- Ring that closes the top of a pump's motor housing and holds down the upper bearing's floating mount.
- Datum: the housing's top face, up positive, in mm.
- Housing: 44 outside, three M3 threads on a 35 circle at 90°, 210° and 330°.
- Damping pad: 25 outside, 19 inside, its top level with the datum. It pushes up with about 21 N.
- Spinning hub through the middle: 12.5 across up to 0.5, 18 from there to 3.5, 22 above. It may swing 0.1 in radius.
- Spinning rotor bell outside: 47 bore.
- Backing vacuum, no rust allowed.
- One per pump, 600 a year.

This is a flat ring turned from 304 stainless, which stays clean in vacuum without a coating.

The 19 mm eye matches the pad, so the pad's whole upper face is supported: 21 N on 207 mm² is 0.1 MPa. It also leaves 0.5 mm round the hub's 18 mm waist, five times the swing allowed.

At 2.5 mm thick, the ring stays 1 mm below the hub's 22 mm shoulder. That shoulder is wider than the eye, so the ring has to be on the spindle before the hub is pressed on.

The outside is 43 mm, just inside the housing's edge and 2 mm clear of the bell. Three plain 3.4 mm holes take the screws.

The model, in OpenSCAD:

```openscad
// Bearing retainer.

$fn = 96;

EDGE = 0.5;  // usual chamfer
CLEAR_3 = 3.4;
PAD_EYE = 19;
RETAINER_D = 43;
RETAINER_T = 2.5;
RETAINER_PCD = 35;

eps = 0.01;

module bolt_circle(pcd, count = 4, start = 45) {
    for (i = [0 : count - 1])
        rotate([0, 0, start + 360 * i / count])
            translate([pcd / 2, 0, 0])
                children();
}

module retainer() {
    difference() {
        rotate_extrude()
            polygon([
                [PAD_EYE / 2, 0],
                [RETAINER_D / 2, 0],
                [RETAINER_D / 2, RETAINER_T - EDGE],
                [RETAINER_D / 2 - EDGE, RETAINER_T],
                [PAD_EYE / 2, RETAINER_T]
            ]);
        bolt_circle(RETAINER_PCD, 3, 90)
            translate([0, 0, -eps])
                cylinder(d = CLEAR_3, h = RETAINER_T + 2 * eps);
    }
}

retainer();
```
